- Body of a small motorised camera head: it carries a turntable and encloses a battery and circuit board. 20,000 a year.
- Datum: centre of the underside, +y to the rear.
- Turntable bush: bore 16.94 mm at its top, 34.5 to 41 mm up. A retainer sits on the pivot's end at 43.3 mm, held by two 2 mm screws 5.5 mm off axis. A harness with a 9 × 4 mm plug passes up the middle.
- Thrust ring, Ø62 to 70 and 1.5 thick: running face at 30 mm.
- Fixed gear: seated at 29 mm, three screws on a 14 mm radius.
- Circuit board: reaches x = −37 and y = 44.5; upper face at 20.5 mm; 2 mm screws at (−28, 13), (11.5, 20) and (−14.5, 40).
- Rear: rocker switch cut-out 8.5 × 13.5 at x 22.5, z 15.8; USB shells 14.4 × 7 and 7.7 × 4 at x −27, z 14.15 and 22.5.
- Closing plate: 2 mm thick, with four 2.6 mm screws at x ±35.5, y −26 and 22, in towers that rise to 12.5 mm.
- Aerial: a 0.9 mm wire laid under the ceiling, along x = 30 and y = −40.
- Front: a warning label in a 68 × 19.5 mm recess. The turntable's scale is read at the middle of the rear.
- A 19 N spring lifts the retainer. Dry outdoor use.

The shell has to be a pivot, a gear mount and an enclosure at once, and 20,000 a year pays for a mould that makes all three in one piece. I choose ABS with 2 mm walls, open underneath so that one core forms the inside.

- The outside is 86 × 94 × 29 mm. Its rear wall starts 45 mm from the centre, just behind the board.
- The pivot is a post, 17 mm at its root and 14.3 mm high, with a 13 mm bore for the harness. Two bosses inside it take the retainer's screws.
- A groove 0.5 mm deep locates the thrust ring. A peg clocks the gear.
- Every socket, switch and vent opening is in the rear face, so a single slide forms them.
- Ribs tie the long plate-screw bosses to the side walls.
- A 12 mm key in the plate's rebate lets the plate in one way round only.
- The aerial wedges between pairs of pegs, 0.75 mm apart at the ceiling and 0.79 mm at the tips, which squeeze the 0.9 mm wire's insulation by 0.11 to 0.15 mm. A gap of the wire's own 0.9 mm wouldn't grip, as the draft opens it to 0.94 mm at the tips.

The part in CadQuery (millimetres):

```python
"""Base shell."""

from math import cos, radians, sin, tan
import cadquery as cq

WALL, DRAFT, FINE_DRAFT = 2, 1, 0.5
RIB = 1.2
LEAD_IN = 0.3
RUNNING = 0.2
WIDE_RUNNING = 0.5
BOSS_D = 4.4
PILOT_D = 1.6
BASE_W, BASE_D, BASE_H, BASE_R, BASE_EDGE = 86, 94, 29, 7, 1.5
SEAM_W, SEAM_DEEP, SEAM_END = 1.8, 0.9, 5.5
SEAM_Y, SEAM_APEX, SEAM_BOW_X = 38.5, 44, 37
LABEL, LABEL_R, LABEL_DEEP, LABEL_Z = (68, 19.5), 0.5, 0.15, 14.3  # the recess in the front
VENT_D, VENT_PITCH, VENT_COUNT, VENT_Z = 2, (6.4, 5), (5, 3), 14  # on the control face, at the rear
INDEX_H, INDEX_Z = 3, 24.5
ROCKER_X, ROCKER_Z, ROCKER_CUT = 22.5, 15.8, (8.5, 13.5)  # KCD11 cut-out
USB_X, USB_GAP = -27, 0.3
PLATE_T, PLATE_RIM, PLATE_KEY_W = 2, 1.3, 12
PLATE_SCREW_X = 35.5
PLATE_SCREW_YS = (-26, 22)
PLATE_BOSS_D = 5.4
PLATE_PILOT_D = 2.1
TOWER_H = 12.5
MOTOR_WIRE = 0.9
AERIAL_X, AERIAL_Y, AERIAL_PEG_D, AERIAL_PEG_H = 30, -40, 1.4, 2.5
AERIAL_GRIP = 0.15  # the pegs' gap at the ceiling is narrower than the wire by this
BOARD_T, BOARD_Z = 1.6, 18.9
BOARD_SCREWS = [(-28, 13), (11.5, 20), (-14.5, 40)]
USB_A = (13.1, 14, 5.7)
USB_A_MOUTH = (14.4, 7)
USB_MINI = (7.7, 9.2, 4)
USB_A_LIFT = 1.9
POST_D = 17
POST_H = 14.3
POST_SCREW_R = 5.5
POST_PILOT_L = 9
PAN_GEAR_SCREW_R = 14
PAN_GEAR_BOSS_H = 5
PEG_D, PEG_ANGLE = 2.5, 60
THRUST_D = 66
THRUST_W = 4
THRUST_SUNK = 0.5
PAN_LOBE_ANGLE = 55
TICK_W = 0.7
TICK_DEEP = 0.4


def slope(height, angle=DRAFT):
    return height * tan(radians(angle))


def polar(radius, angle):
    return radius * cos(radians(angle)), radius * sin(radians(angle))


def taper(places, z, d, h, draft=FINE_DRAFT):
    """Drafted bosses or cored holes, d across at their start on z, running up by h (down if h is negative)."""
    cone = cq.Solid.makeCone(d / 2, d / 2 - slope(abs(h), draft), abs(h),
                             cq.Vector(0, 0, 0), cq.Vector(0, 0, 1 if h > 0 else -1))
    return cq.Workplane(origin=(0, 0, z)).pushPoints(places).eachpoint(lambda loc: cone.moved(loc), True)


def ring(bore, outside, h, z, radius):
    """A drafted ring wall or groove that stands on z, or hangs from it if h is negative; its far corners are rounded."""
    lean = slope(abs(h))
    outline = (
        cq.Sketch()
        .polygon([(bore / 2, z), (outside / 2, z), (outside / 2 - lean, z + h), (bore / 2 + lean, z + h), (bore / 2, z)])
        .vertices(">Y" if h > 0 else "<Y")
        .fillet(radius)
    )
    return cq.Workplane("XZ").placeSketch(outline).revolve(360, (0, 0, 0), (0, 1, 0))


def rounded(width, height, radius):
    return cq.Sketch().rect(width, height).vertices().fillet(radius).reset()


def base_block(inset=0):
    return (
        cq.Workplane()
        .placeSketch(rounded(BASE_W - 2 * inset, BASE_D - 2 * inset, BASE_R - inset))
        .extrude(BASE_H - inset, taper=FINE_DRAFT)
        .faces(">Z")
        .edges()
        .fillet(max(BASE_EDGE - inset, WALL / 4))
    )


def seam_band():
    """The groove that marks off the control face: round the turntable across the top, and down both sides."""
    lean = slope(BASE_H - SEAM_END)
    near, far = SEAM_Y - SEAM_W / 2, SEAM_Y + SEAM_W / 2
    band = (
        cq.Workplane(origin=(0, 0, BASE_H))
        .moveTo(-SEAM_BOW_X, near)
        .threePointArc((0, SEAM_APEX - SEAM_W / 2), (SEAM_BOW_X, near))
        .lineTo(SEAM_BOW_X, far)
        .threePointArc((0, SEAM_APEX + SEAM_W / 2), (-SEAM_BOW_X, far))
        .close()
        .extrude(-WALL)
    )
    for side in (-1, 1):
        band = band.union(
            cq.Workplane("YZ", origin=(side * SEAM_BOW_X, 0, 0))
            .polyline([(near, BASE_H), (near + lean / 2, SEAM_END), (far - lean / 2, SEAM_END), (far, BASE_H)])
            .close()
            .extrude(side * BASE_R)
        )
    return band.cut(base_block(SEAM_DEEP))


USB_A_Z = BOARD_Z - USB_A_LIFT - USB_A[2] / 2
USB_MINI_Z = BOARD_Z + BOARD_T + USB_MINI[2] / 2
PLATE_SCREWS = [(side * PLATE_SCREW_X, y) for side in (-1, 1) for y in PLATE_SCREW_YS]
PAN_GEAR_SCREWS = [polar(PAN_GEAR_SCREW_R, 120 * k) for k in range(3)]
POST_SCREWS = [polar(POST_SCREW_R, PAN_LOBE_ANGLE + side) for side in (-90, 90)]
REAR_FACE = cq.Plane((0, BASE_D / 2, 0), (-1, 0, 0), (0, cos(radians(FINE_DRAFT)), sin(radians(FINE_DRAFT))))
FRONT_FACE = cq.Plane((0, -BASE_D / 2, 0), (1, 0, 0), (0, -cos(radians(FINE_DRAFT)), sin(radians(FINE_DRAFT))))


def control_openings(depth):
    def rear(x, z):
        return cq.Workplane("XZ", origin=(x, BASE_D / 2, z))

    openings = rear(0, VENT_Z).rarray(*VENT_PITCH, *VENT_COUNT).circle(VENT_D / 2).extrude(depth)
    openings = openings.union(rear(ROCKER_X, ROCKER_Z).rect(*ROCKER_CUT).extrude(depth))
    for (width, height), z in ((USB_A_MOUTH, USB_A_Z), (USB_MINI[::2], USB_MINI_Z)):
        mouth = rounded(width + 2 * USB_GAP, height + 2 * USB_GAP, USB_GAP * 2)
        openings = openings.union(rear(USB_X, z).placeSketch(mouth).extrude(depth))
    return openings


ceiling = BASE_H - WALL
shell = base_block().cut(base_block(WALL)).cut(seam_band())

# rebate for the bottom plate
rebate = (
    rounded(BASE_W - 2 * PLATE_RIM, BASE_D - 2 * PLATE_RIM, BASE_R - PLATE_RIM)
    .push([(0, -BASE_D / 2)])  # a key lets the plate in one way round only
    .rect(PLATE_KEY_W, 2 * WALL + RUNNING, mode="s")
    .reset()
)
shell = shell.cut(cq.Workplane().placeSketch(rebate).extrude(PLATE_T, taper=DRAFT))

# recess for the warning label
label = rounded(*LABEL, LABEL_R).moved(cq.Location((0, LABEL_Z, 0)))
shell = shell.cut(cq.Workplane(FRONT_FACE).placeSketch(label).extrude(-LABEL_DEEP))

# index that the scale is read against
shell = shell.cut(cq.Workplane(REAR_FACE).center(0, INDEX_Z).rect(TICK_W, INDEX_H).extrude(-TICK_DEEP))
shell = shell.cut(control_openings(1.5 * WALL))

# hollow pan post
shell = shell.union(taper([(0, 0)], BASE_H, POST_D, POST_H).faces(">Z").edges().chamfer(LEAD_IN))
shell = shell.cut(taper([(0, 0)], ceiling, POST_D - 2 * WALL, POST_H + WALL))
shell = shell.union(taper(POST_SCREWS, BASE_H + POST_H, BOSS_D, -POST_PILOT_L - RIB, DRAFT))
shell = shell.cut(taper(POST_SCREWS, BASE_H + POST_H, PILOT_D, -POST_PILOT_L))
shell = shell.cut(ring(THRUST_D - THRUST_W - WIDE_RUNNING, THRUST_D + THRUST_W + WIDE_RUNNING, -THRUST_SUNK, BASE_H, LEAD_IN))

# clocks the pan gear
shell = shell.union(taper([polar(PAN_GEAR_SCREW_R, PEG_ANGLE)], BASE_H, PEG_D, WALL, DRAFT))
shell = shell.union(taper(PAN_GEAR_SCREWS, ceiling, BOSS_D, -PAN_GEAR_BOSS_H))
shell = shell.cut(taper(PAN_GEAR_SCREWS, BASE_H, PILOT_D, -PAN_GEAR_BOSS_H - WALL))

for places, d, pilot, end in ((PLATE_SCREWS, PLATE_BOSS_D, PLATE_PILOT_D, TOWER_H), (BOARD_SCREWS, BOSS_D, PILOT_D, BOARD_Z + BOARD_T)):
    shell = shell.union(taper(places, end, d, ceiling - end, -FINE_DRAFT))
    shell = shell.cut(taper(places, end, pilot, ceiling - end))

# ribs tie the long bosses to the walls
shell = shell.union(
    cq.Workplane(origin=(0, 0, TOWER_H + WALL))
    .pushPoints([(side * (PLATE_SCREW_X + BASE_W / 2) / 2, y) for side in (-1, 1) for y in PLATE_SCREW_YS])
    .rect(BASE_W / 2 - PLATE_SCREW_X - 2 * WALL, RIB)
    .extrude(ceiling - TOWER_H - WALL, taper=-FINE_DRAFT)
)

# the aerial wedges between pegs
reach = (AERIAL_PEG_D + MOTOR_WIRE - AERIAL_GRIP) / 2
pegs = [(AERIAL_X + side * reach, 0) for side in (-1, 1)]
pegs += [(x, AERIAL_Y + side * reach) for x in (0, WALL - AERIAL_X) for side in (-1, 1)]
shell = shell.union(taper(pegs, ceiling, AERIAL_PEG_D, -AERIAL_PEG_H))

result = shell
```
